This is the swinging drawbar of an H0 van's coupler. Datum: pivot axis and floor underside; "out" is away from the van.

- Pivot: 2.5 shoulder, with 0.7 between floor and rivet head.
- Hinge pin: 1.0 diameter, 7.1 out, 8.5 down. It carries a loop with cheeks 8.8 apart inside, and a tongue with a 4.3 wide eye and a 1.9 wide blade that rises through this part.
- Support the resting loop 6.1 down.
- Catch the other van's loop (0.4 thick, 6 wide opening) 15.9 out. It pulls with 2 N, 5.9 down.
- Push against an equal coupler 19.1 out.
- Pass below a beam whose edge is 4.4 down.
- Spring: 0.2 wire, hooked 10.8 inboard, 3.3 down.
- Stops: 2.8 each side of centre, 7 inboard, reaching 2.6 down; swing 15° each way.
- Height must be adjustable after assembly.
- 200,000 a year, for indoor use.

Height has to be set after assembly, so the material must bend and stay bent: soft DC01 strip, 0.5 mm. A progressive die forms it, the ears are drilled in line, and it is blackened.

From the pivot the strip cranks down to a head 8.2 mm wide, on which the loop rests. The head's outer end turns down as the push plate. The hook is a 1.2 mm wide tongue of the same strip, raised from a slot, with an upright back and a nose sloped at 55° for the other loop to climb. The 2.4 mm slot also passes the delay tongue. Two ears beside it carry the pin and stiffen the neck.

The worst stress is beside the 2.7 mm pivot hole, where 3 mm of metal remains. The pull gives 2 N × 5.45 mm / 0.125 mm³ = 87 MPa. A locomotive can push as hard, and that gives more: the push tips both heads down within the pivot's play, so the push plates meet at the top of their flats, 7.6 mm down, and 2 N × 7.15 mm / 0.125 mm³ = 114 MPa, under DC01's 140 MPa.

Inboard, a 1.8 mm wide arm slopes down at 21° to the spring's eye and swings between the stops.

The part in FreeCAD (millimetres):

```python
"""Coupler shank. y runs outward from the van's middle and z upward from the wheel flanges' lowest point: the pivot axis is at y = 44.5, the floor's underside at z = 16.6.
Drawbar with head, hook and push plate. The spring pulls its inner arm back and down, which centres it and seats it on the rivet's head."""

import FreeCAD as App
import Part
from FreeCAD import Vector
from math import cos, radians, sin, tan

FRAME_T = 0.5
FLOOR_Z = 17.1
BEAM_Z = 12.2
FRAME_Y = 51
RELIEF = 0.6
UNDER_Z = FLOOR_Z - FRAME_T
RAIL_T = 0.7
BEAM_Y = FRAME_Y + RAIL_T
STRIP, STRIP_R, LOOP_T, HEAD_Z, HEAD_W, PLATE_Z, PLATE_R = 0.5, 0.3, 0.4, 10.5, 8.2, 6.8, 1
PIVOT_Y = 44.5
CRANK_Y = 47.4
FACE_S = 12
PIVOT_HOLE = 2.7
PIVOT_PLAY = 0.2
PIN_Z = 8.1
PIN_HOLE = 1.1
EAR_W, EAR_S, EAR_Z, EAR_R, SLOT = 5.7, 2.9, 8.9, 1.4, 2.4
HOOK_W = 1.2
HOOK_S, HOOK_Z, NOSE_Z, NOSE_SLOPE = 8.8, 12.5, 10.3, 55
LOOP_LIFT = 45
SLOT_S = -2.6
KNEE = 3.3
ARM_L = 8
ARM_SLOPE = 21
LUG_W = 1.8
LUG_NOSE = 0.8
SPRING_WIRE = 0.2
SPRING_HOLE = 0.6
LOOP_Z = HEAD_Z - PIN_Z + LOOP_T / 2
SHANK_Z = UNDER_Z - PIVOT_PLAY - STRIP / 2
LUG_EYE = (SPRING_HOLE - SPRING_WIRE) / 2
BEAM_EDGE = ((LOOP_Z + LOOP_T / 2 - (BEAM_Z - PIN_Z) * cos(radians(LOOP_LIFT))) / sin(radians(LOOP_LIFT)), BEAM_Z - PIN_Z)
HINGE_Y = BEAM_Y + BEAM_EDGE[0]


def step(point, length, angle):
    """The point that lies length further on, at that angle."""
    return point[0] + length * cos(radians(angle)), point[1] + length * sin(radians(angle))


def section(width, t, r, *points):
    """Bent strip, t thick about the line through points, with inside radius r."""

    def side(direction):
        return Vector(0, -direction.z, direction.y) * (t / 2)

    points = [Vector(-width / 2, *point) for point in points]
    at = points[0] + side((points[1] - points[0]).normalize())
    edges = []
    # Up one side of the line and back down the other
    for line in (points, points[::-1]):
        for start, corner, onward in zip(line, line[1:], line[2:]):
            into, out = (corner - start).normalize(), (onward - corner).normalize()
            angle = into.getAngle(out)
            reach = (r + t / 2) * tan(angle / 2)
            inward = (out - into).normalize()
            centre = corner + inward * ((r + t / 2) / cos(angle / 2))
            bend = corner - into * reach + side(into)
            middle = centre - inward * (bend - centre).Length
            end = corner + out * reach + side(out)
            edges.append(Part.makeLine(at, bend))
            edges.append(Part.Arc(bend, middle, end).toShape())
            at = end
        for end in (line[-1] + side(out), line[-1] - side(out)):
            edges.append(Part.makeLine(at, end))
            at = end
    return Part.Face(Part.Wire(edges)).extrude(Vector(width, 0, 0))


def on_arm(length):
    """The y and z of a point on the shank's inner arm, that far from the knee."""
    return step((PIVOT_Y - KNEE, SHANK_Z), -length, ARM_SLOPE)


def spring_hole(at, slope):
    """The hole that the spring hooks into, square to a strip of that slope."""
    normal = Vector(0, -sin(radians(slope)), cos(radians(slope)))
    return Part.makeCylinder(SPRING_HOLE / 2, 2 * STRIP, Vector(0, *at) - normal * STRIP, normal)


t, r = STRIP, STRIP_R
z, neck, face, hook = HEAD_Z - t / 2, EAR_W / 2 - t - r, HINGE_Y + FACE_S, HINGE_Y + HOOK_S + t / 2
root = hook + t / 2 + r + RELIEF / 2

bar = section(
    HEAD_W, t, r,
    on_arm(ARM_L + LUG_NOSE), on_arm(0), (CRANK_Y, SHANK_Z), (CRANK_Y, z), (hook, z),
)
plate = section(
    HEAD_W, t, PLATE_R,
    (hook, z), (face - t / 2, z), (face - t / 2, PLATE_Z),
)
corners = [
    edge for edge in plate.Edges
    if edge.BoundBox.ZMax < PLATE_Z + 0.01 and edge.BoundBox.XLength < 0.01
]
plate = plate.makeFillet(0.5, corners)
shank = bar.fuse(plate).removeSplitter()

outline = Part.makeCylinder(EAR_W / 2, FLOOR_Z, Vector(0, PIVOT_Y, 0))
for width, start, stop in (
    (LUG_W, 0, PIVOT_Y),
    (EAR_W, PIVOT_Y, HINGE_Y - EAR_S - RELIEF),
    (2 * neck, PIVOT_Y, face),
    (HEAD_W, HINGE_Y + EAR_S + RELIEF, face),
):
    outline = outline.fuse(Part.makeBox(width, stop - start, FLOOR_Z, Vector(-width / 2, start, 0)))
outline = outline.removeSplitter()
outline = outline.cut(Part.makeCylinder(PIVOT_HOLE / 2, FLOOR_Z, Vector(0, PIVOT_Y, 0)))
outline = outline.cut(
    Part.makeBox(SLOT, root - HINGE_Y - SLOT_S, FLOOR_Z, Vector(-SLOT / 2, HINGE_Y + SLOT_S, 0))
)
shank = shank.common(outline).cut(spring_hole(on_arm(ARM_L - LUG_EYE), ARM_SLOPE))

# Hook: an upright back and a sloping nose, raised from the slot that the tongue also passes through
crest = HOOK_Z - t / 2
brow = (hook + t + (r + t / 2) * (1 + tan(radians(NOSE_SLOPE) / 2)), crest)
shank = shank.fuse(
    section(
        HOOK_W, t, r,
        (root, z), (hook, z), (hook, crest), brow,
        step(brow, (crest - NOSE_Z) / sin(radians(NOSE_SLOPE)), -NOSE_SLOPE),
    )
)

# Ears: their flanges stiffen the neck beside the slot
flange = section(
    2 * EAR_S, t, r,
    (neck - RELIEF, z), ((EAR_W - t) / 2, z), ((EAR_W - t) / 2, EAR_Z),
)
flange.rotate(Vector(0, 0, 0), Vector(0, 0, 1), -90)
flange.translate(Vector(0, HINGE_Y, 0))
ear_h = EAR_Z - PIN_Z + EAR_R
ear = Part.makeBox(t, 2 * EAR_R, ear_h, Vector(EAR_W / 2 - t, HINGE_Y - EAR_R, EAR_Z - ear_h))
corners = [
    edge for edge in ear.Edges
    if edge.BoundBox.ZMax < EAR_Z - ear_h + 0.01 and edge.BoundBox.YLength < 0.01
]
ear = ear.makeFillet(1.2, corners).fuse(flange).removeSplitter()
shank = shank.fuse(ear).fuse(ear.mirror(Vector(0, 0, 0), Vector(1, 0, 0)))
shank = shank.cut(
    Part.makeCylinder(PIN_HOLE / 2, HEAD_W, Vector(-HEAD_W / 2, HINGE_Y, PIN_Z), Vector(1, 0, 0))
)

result = shank.removeSplitter()
Part.show(result)
```
